Design the underside of a toy quadcopter's body, 200,000 a year, used dry. From the ground midway between the pivots (x left, y aft, z up, mm), it carries four arms on upright axes at (±20, ±30); each has a 6 hub from z 16.35 to 23.3, an eye tapering from 3.61 to 3.47, a beam 7 wide from z 19.2 up, but 5.7 wide for its first 3.2 from the axis, and two 45° teeth of radius 3.7, 159° and 269° from the beam against its fold, that must latch it open, 30° beyond x, and folded, 108° inward, against 2.5 mN m. It takes each arm's two 0.55 leads; the top shell at z 20 (23.4 over the hubs, with a socket up to 23.7 on each axis), held by four 1.4×5 thread-forming screws whose heads seat at z 24.7; a battery channel, 25.4 wide, y −17.5 to 33.1; a camera housing, 20×11.6, centred at z 13.2, ending at y −32.7, where it has ears 22.6 across from z 10.3 to 13.3; an upright board, 22.4×0.8, its front at y −28.7, with the battery's header, 10.2 wide, on its rear face at x 4.4; 2 mm lamps at (±12.3, −33.2, 16.6) and (±14.3, 32.5, 18.9); and the battery's 0.8 deep catch at y 28.

Latching four arms without added springs decides the material: ABS, injection moulded in a straight pull, with 1.1 mm walls. Beside each post stands a finger 0.9 mm thick and 4.6 wide at its top, 3.2 mm from the axis, with one 45° groove. A passing tooth bends it 0.44 mm, about 1.5% strain. Seated, it stays bent 0.14 mm and presses with about 1.2 N, which at 3.5 mm holds 4 mN m against the 2.5 asked. ABS kept bent relaxes, perhaps by half in a year; 2.5 mN m may then lift the arm 0.2° off its stop, but to leave the groove the tooth must bend the finger 0.3 mm further, which takes 0.6 + 2.6 = 3.2 N, or 11 mN m.

The posts taper from 3.5 to 3.35 mm, leaving 0.06 mm round them in the eyes. They end at z 23.7, above the hubs, so a screw clamps the top shell to the post and leaves the arm free. Each is cored from below to keep its foot thin. The ends of the side openings stop the beams.

Ribs locate the battery channel and the upright board, small beads press the camera housing forward, pairs of pins pinch the leads, and a window in the floor takes the battery's catch.

CAD program (CadQuery, mm):

```python
"""Lower shell."""

import math
import cadquery as cq

PIVOT_X, PIVOT_Y = 20, 30
OPEN_ANGLE, FOLD = 30, 108
WALL, RIB, ROOT_R = 1.1, 1.05, 0.4
DRAFT, PIN_DRAFT, SHUT_DRAFT = 1.0, 0.6, 3
SEAM_Z = 20
TIP_R = 7.8  # the shoulders end in an arc about the pivot
TIP_OUT, TIP_IN = 62, -28  # that arc's ends, in degrees from x
BELLY_W, BELLY_FRONT, BELLY_REAR, BELLY_Z = 29.7, -35, 34.4, 7.3
BELLY_FRONT_R, BELLY_REAR_R, BELLY_EDGE_R = 3.8, 2, 1.7
FLOOR_Z = BELLY_Z + WALL
KEEL_Z, KEEL_R, KEEL_OUT, KEEL_IN = 14.8, 7.4, 51, -1  # underside of the shoulders
RIM_FRONT = ((0, -34.2), (8, -34.2), (13, -35.3), (18, -37.4))
KEEL_FRONT = ((0, -31), (8, -31), (13, -31.6), (18, -33.4))
RIM_WAIST = ((21.9, 21), (17.6, 16), (15.6, 11), (15.0, 4))
KEEL_WAIST = ((19, 23.8), (14.8, 18), (13.6, 11), (13.3, 4))
RIM_REAR = ((20.5, 36.3), (17, 35.2), (13, 34.1), (7, 33.8), (0, 33.8))
KEEL_REAR = ((20.8, 34.9), (17, 34), (13, 33.4), (7, 33.2), (0, 33.2))
SILL_Z = 17.8  # lower edge of the opening that the arm swings in
SCORE_Y, SCORE_W, SCORE_DEPTH, SCORE_Z = -22.8, 0.4, 0.25, 12  # the short seam in each side of the belly
POST_D, POST_Z, PAD_D, PAD_Z = 3.5, 23.7, 4.8, 16.3
FINGER_ANGLE, FINGER_R, FINGER_SIDES, FINGER_T, FINGER_Z = 190, 3.2, (-1.7, 2.9), 0.9, 23.5
FLANK_ANGLE, TOOTH_TIP, GROOVE_DEPTH = 45, 0.24, 0.38
TAB_Y = 4  # tabs that line up the waist
LAMP_D = 2
LAMP_L = 2.8
FLANGE_D = 3
FLANGE_T = 0.5
FRONT_LAMP = (12.3, -33.2, 16.6)  # the face of its flange
REAR_LAMP = (14.3, 32.5, 18.9)
GRIP_AT, GRIP_D, GRIP_GAP, GRIP_Z = (16.1, 24.1), 1.4, 0.45, 18.9  # two pins pinch each motor's leads
BAY_W = 23.3
BAY_Z = 19.55
BAY_T = 0.95
BAY_FRONT = -17.5
BAY_FOOT = BAY_W / 2 + BAY_T + (BAY_Z - FLOOR_Z) * math.tan(math.radians(PIN_DRAFT))
PILOT_D = 1.1
PILOT_L = 5
BEAM_W = 7
BEAM_Z = 19.2
PARTING_Z = 20.3
CRUSH_R, CRUSH = 0.3, 0.045  # ribs that give way as they grip
CAMERA_W, CAMERA_H, CAMERA_R, CAMERA_Z = 20, 11.6, 5.3, 13.2
CAMERA_BACK = -32.7
EAR_X, EAR_H, EAR_Z = 11.3, 3, 11.8
PACK_FRONT = -25
LATCH_W = 6
LATCH_TIP = 26.8
CATCH_Y = 27.9
CATCH_H = 0.8
CATCH_ANGLE = 60
WAYS = 4
PLUG_PITCH = 2.54
PLUG_H = 2.5
SOCKET_Y = PACK_FRONT + 0.1
PLUG_X, PLUG_Y = 4.4, SOCKET_Y - 0.5 - PLUG_H / 2  # the middle of the header on the inlet board
PLUG_W = WAYS * PLUG_PITCH
BOARD_T = 0.8
INLET_W = 22.4
INLET_Y = PLUG_Y - PLUG_H / 2 - BOARD_T


def rise(length, angle):
    return length * math.tan(math.radians(angle))


def way(angle):
    return cq.Vector(math.cos(math.radians(angle)), math.sin(math.radians(angle)), 0)


def steps(first, last, count):
    return [first + (last - first) * k / count for k in range(count + 1)]


def post_r(z):
    return POST_D / 2 - rise(z - PAD_Z, PIN_DRAFT)


def both_sides(left):
    return left.mirror("YZ", union=True)


def at_corners(rear_left):
    return both_sides(rear_left.mirror("XZ", union=True))


def turned(profile):
    """The solid of revolution of (radius, z) points about the z axis."""
    return cq.Workplane("XZ").polyline(profile).close().revolve(360, (0, 0), (0, 1))


def block(x0, x1, y0, y1, z0, z1, draft_x=PIN_DRAFT, draft_y=PIN_DRAFT):
    """A block with the given sides at z0, which draws in toward z1."""
    dx, dy = rise(abs(z1 - z0), draft_x), rise(abs(z1 - z0), draft_y)
    ends = ((x0, x1, y0, y1, z0), (x0 + dx, x1 - dx, y0 + dy, y1 - dy, z1))
    wires = [cq.Wire.makePolygon([(a, c, z), (b, c, z), (b, d, z), (a, d, z)], close=True) for a, b, c, d, z in ends]
    return cq.Workplane(obj=cq.Solid.makeLoft(wires, True))


def on_tip(angle, end, radius=TIP_R):
    return PIVOT_X + radius * way(angle).x, end * (PIVOT_Y + radius * way(angle).y)


def plan(runs, z, inset=0.0):
    """A symmetric outline at height z, from its smooth stretches on the left side, nose to tail."""
    def flip(run):
        return [(-x, y) for x, y in reversed(run)]

    def inward(curve, t):
        return cq.Vector(0, 0, 1).cross(curve.tangentAt(t))
    runs = [[*flip(runs[0][1:]), *runs[0]], *runs[1:-1], [*runs[-1], *flip(runs[-1][:-1])], *(flip(run) for run in runs[-2:0:-1])]
    curves = [cq.Edge.makeSpline([cq.Vector(x, y, z) for x, y in run]) for run in runs]
    corners = []
    for before, curve in zip(curves[-1:] + curves, curves):
        a, b = inward(before, 1), inward(curve, 0)
        corners.append(curve.positionAt(0) + (a + b) * (inset / (1 + a.dot(b))))
    edges = []
    for curve, run, start, end in zip(curves, runs, corners, corners[1:] + corners):
        between = steps(0, 1, 2 * len(run) - 2 if len(run) > 3 else 2)[1:-1]
        points = [start, *(curve.positionAt(t) + inward(curve, t) * inset for t in between), end]
        edges.append(cq.Edge.makeSpline(points, parameters=list(range(len(points)))))
    return cq.Wire.assembleEdges(edges)


def shouldered(front, waist, rear, outer, inner, radius=TIP_R):
    """The stretches of an outline with four shoulders."""
    arc = steps(outer, inner, 2)
    front_tip, rear_tip = [on_tip(a, -1, radius) for a in arc], [on_tip(a, 1, radius) for a in reversed(arc)]
    side = [front_tip[-1], *((x, -y) for x, y in waist), *reversed(waist), rear_tip[0]]
    return [[*front, front_tip[0]], front_tip, side, rear_tip, [rear_tip[-1], *rear]]


def lower_body(depth):
    """The lower shell as one solid (depth 0), or what lies deeper than that under its skin."""
    rim = shouldered(RIM_FRONT, RIM_WAIST, RIM_REAR, TIP_OUT, TIP_IN)
    keel = shouldered(KEEL_FRONT, KEEL_WAIST, KEEL_REAR, KEEL_OUT, KEEL_IN, KEEL_R)
    bilge = [[(0.67 * x + 0.33 * u, 0.67 * y + 0.33 * v) for (x, y), (u, v) in zip(a, b)] for a, b in zip(rim, keel)]
    belly = (
        cq.Sketch()
        .rect(BELLY_W - 2 * depth, BELLY_REAR - BELLY_FRONT - 2 * depth)
        .vertices("<Y").fillet(BELLY_FRONT_R - depth)
        .reset()
        .vertices(">Y").fillet(BELLY_REAR_R - depth)
        .reset()
    )
    shoulders = cq.Solid.makeLoft([plan(runs, z + depth, 0.9 * depth) for runs, z in zip((rim, bilge, keel), steps(SEAM_Z, KEEL_Z, 2))])
    return (
        cq.Workplane("XY", origin=(0, (BELLY_FRONT + BELLY_REAR) / 2, SEAM_Z + depth))
        .placeSketch(belly)
        .extrude(BELLY_Z - SEAM_Z, taper=DRAFT)
        .faces("<Z").edges().fillet(BELLY_EDGE_R - depth)
        .union(cq.Workplane(obj=shoulders))
    )


def lower_forks():
    """The room that the arms swing through. Its two ends stop the arm, open and folded."""
    folded, wires = OPEN_ANGLE - FOLD, []
    for z in (SILL_Z, PARTING_Z):
        half = BEAM_W / 2 - rise(PARTING_Z - z, SHUT_DRAFT)
        pivot = cq.Vector(PIVOT_X, PIVOT_Y, z)
        a, b = pivot + way(OPEN_ANGLE + 90) * half, pivot + way(folded - 90) * half
        points = [a, b, b + way(folded) * (13 + half), pivot + way(OPEN_ANGLE - FOLD / 2) * (14 + half), a + way(OPEN_ANGLE) * (8 + half)]
        wires.append(cq.Wire.makePolygon(points, close=True))
    return at_corners(cq.Workplane(obj=cq.Solid.makeLoft(wires, True)))


def camera_notch():
    """The notch in the front wall that the camera housing drops into."""
    half = CAMERA_W / 2 + 0.1
    housing = (
        cq.Workplane("XZ", origin=(0, CAMERA_BACK + 0.5, CAMERA_Z))
        .rect(2 * half, CAMERA_H + 0.2)
        .extrude(5)
        .edges("|Y").fillet(CAMERA_R + 0.1)
    )
    mouth = (
        cq.Workplane("XZ", origin=(0, CAMERA_BACK + 0.5, 0))
        .polyline([(-half, CAMERA_Z - 0.8), (half, CAMERA_Z - 0.8), (half + 0.45, SEAM_Z + 1), (-half - 0.45, SEAM_Z + 1)])
        .close()
        .extrude(5)
    )
    return housing.union(mouth).intersect(block(-15, 15, BELLY_FRONT - 0.5, CAMERA_BACK, FLOOR_Z, SEAM_Z + 1, 0, -SHUT_DRAFT))


def battery_notch():
    half = BAY_W / 2 - 0.1
    return block(-half, half, BELLY_REAR - 3, BELLY_REAR + 0.5, FLOOR_Z, SEAM_Z + 1, -SHUT_DRAFT, -SHUT_DRAFT)


def saddle(at, diameter, length):
    """A notch along y from that point, round below and open to the seam."""
    radius, high = diameter / 2, SEAM_Z + 1 - at[2]
    return (
        cq.Workplane("XZ", origin=at)
        .moveTo(-radius, 0)
        .lineTo(-radius - rise(high, SHUT_DRAFT), high)
        .lineTo(radius + rise(high, SHUT_DRAFT), high)
        .lineTo(radius, 0)
        .threePointArc((0, -radius), (-radius, 0))
        .close()
        .extrude(-length)
    )


def lamp_notches():
    """The lamps are laid in from above, with their flanges against the wall."""
    notches = []
    for at, out in ((FRONT_LAMP, -1), (REAR_LAMP, 1)):
        notch = saddle(at, LAMP_D + 0.1, out * (LAMP_L + 0.4)).union(saddle(at, FLANGE_D + 0.2, -out * (FLANGE_T + 1.4)))
        notches.append(both_sides(notch))
    return notches


def finger():
    """The detent's finger, on the +x side of a post at the origin, with the patch of floor that it is rounded into"""
    root = KEEL_Z + WALL
    tip, mouth = TOOTH_TIP / 2, TOOTH_TIP / 2 + rise(GROOVE_DEPTH + 0.2, 90 - FLANK_ANGLE)
    (near, far), back = FINGER_SIDES, FINGER_R + FINGER_T
    groove = [cq.Wire.makePolygon([(x + u, v, z) for u, v in ((-0.2, -mouth), (GROOVE_DEPTH, -tip), (GROOVE_DEPTH, tip), (-0.2, mouth))], close=True)
              for x, z in ((FINGER_R, FINGER_Z), (FINGER_R - 0.6, BEAM_Z - 1))]
    return (
        cq.Workplane("XY", origin=(0, 0, root))
        .polyline([(FINGER_R + 0.2, near), (back, near), (back, far), (FINGER_R, far), (FINGER_R, near + 0.35)])
        .close()
        .offset2D(rise(FINGER_Z - root, PIN_DRAFT), "intersection")
        .extrude(FINGER_Z - root, taper=PIN_DRAFT)
        .union(block(FINGER_R - 0.6, back + 0.6, near - 0.6, far + 0.6, root, root - 0.3, 0, 0))
        .edges(cq.selectors.BoxSelector((FINGER_R - 0.5, near - 0.5, root - 0.1), (back + 0.5, far + 0.5, root + 0.1)))
        .fillet(ROOT_R)
        .cut(cq.Workplane(obj=cq.Solid.makeLoft(groove, True)))
    )


def pilot():
    return turned([(0, 0), (0, -PILOT_L), (PILOT_D / 2 - 0.04, -PILOT_L), (PILOT_D / 2 + 0.02, -0.25), (PILOT_D / 2 + 0.2, 0)])


shoulder_floor, floor = KEEL_Z + WALL, FLOOR_Z - 0.3
shell = lower_body(0).cut(lower_body(WALL))

# Seats of the rear lamps, ribs that locate the battery bay, and tabs at the waist
inside, (x, y, _) = BELLY_W / 2 - WALL, REAR_LAMP
ribs = [block(BAY_FOOT + 0.2, x + FLANGE_D / 2, y, BELLY_REAR - 0.6, SEAM_Z, floor, -PIN_DRAFT, -PIN_DRAFT),
        block(BAY_W / 2 + 0.3, inside + 0.4, BAY_FRONT - 0.1 - RIB, BAY_FRONT - 0.1, FLOOR_Z + 2.5, floor, -PIN_DRAFT, -PIN_DRAFT),
        *(block(BAY_FOOT + 0.15, inside + 0.4, y - RIB / 2, y + RIB / 2, z, floor, -PIN_DRAFT, -PIN_DRAFT) for y, z in ((BAY_FRONT + 3, FLOOR_Z + 4), (TAB_Y, SEAM_Z)))]
within = lower_body(WALL / 2)
ribs = [*(rib.intersect(within) for rib in ribs), block(BAY_FOOT + 0.15, inside + 0.05, TAB_Y - RIB / 2, TAB_Y + RIB / 2, SEAM_Z, SEAM_Z + 1.2, 5, 2)]
for rib in ribs:
    shell = shell.union(both_sides(rib))
for notch in (lower_forks(), camera_notch(), battery_notch(), *lamp_notches()):
    shell = shell.cut(notch)

# Pivot posts, cored from below, and the detents' fingers
post = turned([(0, shoulder_floor), (PAD_D / 2, shoulder_floor), (PAD_D / 2, PAD_Z), (post_r(PAD_Z), PAD_Z), (post_r(POST_Z - 0.3), POST_Z - 0.3), (post_r(POST_Z) - 0.25, POST_Z), (0, POST_Z)])
core = cq.Solid.makeCone(0.9, 0.8, POST_Z - PILOT_L - WALL - KEEL_Z, cq.Vector(PIVOT_X, PIVOT_Y, KEEL_Z))
shell = (
    shell.union(at_corners(post.translate((PIVOT_X, PIVOT_Y, 0))))
    .cut(at_corners(cq.Workplane(obj=core)))
    .cut(at_corners(pilot().translate((PIVOT_X, PIVOT_Y, POST_Z))))
    .union(at_corners(finger().rotate((0, 0, 0), (0, 0, 1), FINGER_ANGLE).translate((PIVOT_X, PIVOT_Y, 0))))
)

# Pins that pinch the motors' leads
for angle in (-45, 135):
    foot = cq.Vector(*GRIP_AT, shoulder_floor - 0.3) + way(angle) * ((GRIP_D + GRIP_GAP) / 2)
    pin = cq.Solid.makeCone(GRIP_D / 2 + 0.04, GRIP_D / 2 - 0.04, GRIP_Z - shoulder_floor + 0.3, foot)
    shell = shell.union(at_corners(cq.Workplane(obj=pin)))

# Ribs behind the camera's ears, each with a bead that takes up the play, and a gusset that runs on to a slot for the inlet board
back, top, edge = CAMERA_BACK + CRUSH_R - 0.1, EAR_Z + EAR_H / 2, INLET_W / 2 + 0.05
bead = turned([(0, FLOOR_Z), (CRUSH_R, FLOOR_Z), (CRUSH_R - 0.02, top - 0.8), (0.05, top), (0, top)])
slot = block(edge - 3, edge, INLET_Y - 0.03, INLET_Y + BOARD_T + 0.03, FLOOR_Z, top + 1, -PIN_DRAFT, -PIN_DRAFT)
ribs = [block(CAMERA_W / 2 - 1.5, EAR_X, back, back + RIB, top, floor, -PIN_DRAFT, -PIN_DRAFT),
        block(edge - 1.2, edge - 0.25, back + RIB / 2, INLET_Y - 0.5, top - 0.5, floor, -PIN_DRAFT, 0),
        block(edge - 1.3, edge + RIB, INLET_Y - RIB, INLET_Y + BOARD_T + RIB, top, floor, -PIN_DRAFT, -PIN_DRAFT).cut(slot),
        bead.translate((EAR_X - 0.8, CAMERA_BACK - CRUSH + CRUSH_R, 0))]
for rib in ribs:
    shell = shell.union(both_sides(rib))

# Rib that backs the inlet board beside the header
x = PLUG_X - PLUG_W / 2 - 1
shell = shell.union(block(x - RIB, x, INLET_Y - 2, INLET_Y - 0.09, top, floor, -PIN_DRAFT, -PIN_DRAFT))

# Window for the battery's catch, whose back presses on its rear edge
window = cq.Workplane("XY", origin=(0, LATCH_TIP, BELLY_Z)).box(
    LATCH_W, CATCH_Y + 0.22 + rise(CATCH_H, 90 - CATCH_ANGLE) - LATCH_TIP, WALL, centered=(True, False, False)
)
shell = shell.cut(window)

# Seams in the belly's sides
x = BELLY_W / 2 - rise(SEAM_Z - SCORE_Z, DRAFT) - SCORE_DEPTH
score = block(x, x + 1, SCORE_Y - SCORE_W / 2, SCORE_Y + SCORE_W / 2, SCORE_Z, BELLY_Z, -DRAFT, -DRAFT)
shell = shell.cut(both_sides(score))

result = shell
```
